A nail clipper's lever is forked over a post, and this pin is the hinge between them. Positions are measured sideways from the post's axis.

- The lever's two prongs, of cast zinc, reach from 1.85 to 4.9 mm on each side. Each has a 1.5 mm hole.
- The post is 2.2 mm wide between them, with a 1.6 mm hole.
- The lever swings through about 170 degrees on the post, for 10,000 cuts.
- The post pulls on the pin with up to 232 N.
- The pin goes in from one side, while the jaws are held squeezed, and must stay there without further parts.
- Nothing may stand out beyond the prongs, which pass close to the holder's cheeks.
- Soap and water reach it.

Yearly need: 300,000.

Bending governs here, not shear. The post pulls between two prongs that stand clear of it, so each half of the load acts about 1.3 mm from its support: 116 N x 1.3 mm on a 1.44 mm shank is about 510 MPa. Soft stainless would bend, so I use 420 wire and harden it.

The pin has to be fast in one place and free in the others. One end is upset and knurled to 1.6 mm over a length of 2.6 mm, and bites into its prong's 1.5 mm hole. The 1.44 mm shank turns freely in the post and slips through the other prong. No head or clip is needed.

At 9.8 mm it ends flush with both prongs. The ends are rounded by 0.25 mm, which leads the pin in through three holes in a row.

The part in FreeCAD (millimetres):

```python
"""Cross pin."""

import FreeCAD as App
import Part
from FreeCAD import Vector

PIN_END_R = 0.25
PIN_SHANK, KNURL_D, KNURL_L = 1.44, 1.6, 2.6
LEVER_W = 9.8


def pin_section():
    """Half section of the cross pin, which grips one prong by its knurled end."""
    end, r, knurl = LEVER_W / 2, PIN_SHANK / 2, KNURL_D / 2
    points = [(0, -end), (r, -end), (r, end - KNURL_L - 0.15), (knurl, end - KNURL_L), (knurl, end), (0, end)]
    outline = Part.makePolygon([Vector(x, 0, z) for x, z in points + points[:1]])
    return Part.Face(outline)


pin = pin_section().revolve(Vector(0, 0, 0), Vector(0, 0, 1), 360)
end_edges = [
    e for e in pin.Edges
    if isinstance(e.Curve, Part.Circle) and abs(abs(e.Curve.Center.z) - LEVER_W / 2) < 1e-6
]
pin = pin.makeFillet(PIN_END_R, end_edges)

result = pin
Part.show(result)
```
